- Takes up the play of the two angular-contact bearings, set back to back, that carry a robot's forearm in roll.
- Goes over a 75 mm shaft, between the rear bearing (75×95×10) and the end of a gear hub 81 mm across.
- The bearing's inner ring is about 81.7 mm across; its outer ring stands still.
- Screws pull the gear toward the bearing. The gap left there is 2 mm nominal and is measured on each robot.
- The part must press the inner ring 0.03 mm further than that gap, evenly all round.
- Runs in a grease-filled room; 1,500 a year.

Everything here depends on thickness, because 0.03 mm of squeeze is the whole preload. Bearings and shoulders vary by about as much, so no stock size will do. Each ring is ground on both faces to its own measured gap plus 0.03 mm, 2 mm nominally.

The rest can be coarse. A bore of 75.3 mm slips over the shaft, and an outside of 81 mm matches the gear hub and stays clear of the standing outer ring. A laser holds those sizes in C45 sheet, with less waste than turning so thin a ring from bar.

Grinding both faces also makes them parallel. A wedge-shaped ring would tilt the inner race and load the balls on one side. The 700 mm² of face keeps the pressure low, so the setting lasts.

The part in build123d (millimetres):

```python
"""Preload ring."""

from collections import namedtuple
from build123d import *

Ring = namedtuple("Ring", "bore d width")
B71815 = Ring(75, 95, 10)
REAR_BEARING_X = 147


def annulus(size):
    with BuildSketch() as sketch:
        Circle(size.d / 2)
        Circle(size.bore / 2, mode=Mode.SUBTRACT)
    return sketch.sketch


PRELOAD_X = REAR_BEARING_X - 2
PRELOAD_RING = Ring(B71815.bore + 0.3, B71815.bore + 6, REAR_BEARING_X - PRELOAD_X)  # ground 0.03 thicker than its measured gap: the gear's screws preload the two bearings, back to back, through it

with BuildPart() as ring:
    extrude(annulus(PRELOAD_RING), PRELOAD_RING.width)

result = ring.part
```
